We need an upright that stiffens the edge of an aluminium wall plate and holds the covers in front of it. Beside the plate's window only a strip about 40 mm wide and 10 mm thick is left.

Heights are from the floor, depths from the plate's front face. The plate has countersunk M5 holes from behind at 780, 950, 1120 and 1290, all on one vertical line. The covers bear 22 mm in front of the plate. The upper one is held by M4 screws at 760 and 1314, the lower one by an M5 at 735.5, where it hangs with up to 35 N.

M8 bolts on nearly the same line, with 13 mm heads, sit at 700 and 1345 and can shift 10 mm up or down; a key must reach them. The cover's walls leave 18 mm of width. Two per machine, 800 a year.

A plain bar does both jobs. Its depth is given by the cover seat, 22 mm, and I make it 12 mm wide, which leaves room beside it and enough metal round an M5 thread.

On its own the bar has a second moment of 12 × 22³/12 = 10,600 mm⁴, against 3,400 for the plate strip. The edge therefore becomes at least four times as stiff, and more where the screws make both bend as one.

It runs from 722 to 1324. With the M8 bolts at the ends of their adjustment, their heads still clear it by more than 4 mm.

6061 bar drawn to this section comes with rounded edges, so it is only sawn, then drilled and tapped from two sides in a jig, and anodised. Threads are 11 to 12 mm deep. No front hole is level with a back one, so they don't meet.

The model, in CadQuery:

```python
"""Post."""

import cadquery as cq

PITCH = {4: 0.7, 5: 0.8}  # ISO 261 coarse
COVER_SEAT = -32  # front of the posts, under both covers; this and PLATE_Y count from the plate's back face, the model from its front
UPPER_SCREWS = (760, 1314)
HANGER_SCREWS = (735.5,)
PLATE_T = 10
PLATE_Y = -PLATE_T
POST, POST_R = (12, PLATE_Y - COVER_SEAT), 2
SPAN, HEIGHTS = (722, 1324), range(780, 1291, 170)  # ends and screws, between the M8 bolts


def drill(y, heights, d, depth):
    """Holes from the face at y; a positive depth runs along -Y."""
    return (
        cq.Workplane("XZ", origin=(0, y, 0))
        .pushPoints([(0, z) for z in heights])
        .circle(d / 2)
        .extrude(depth)
    )


def tap(body, y, heights, way, m, depth):
    """Blind threads, drilled two pitches deeper."""
    body = body.cut(drill(y, heights, m, way * depth))
    return body.cut(drill(y, heights, m - PITCH[m], way * (depth + 2 * PITCH[m])))


def make_post():
    w, depth = POST
    post = (
        cq.Workplane("XY", origin=(0, -depth / 2, SPAN[0]))
        .rect(w, depth)
        .extrude(SPAN[1] - SPAN[0])
        .edges("|Z")
        .fillet(POST_R)
    )
    post = tap(post, 0, HEIGHTS, 1, 5, 12)
    post = tap(post, -depth, UPPER_SCREWS, -1, 4, 11)
    return tap(post, -depth, HANGER_SCREWS, -1, 5, 12)


result = make_post()
```
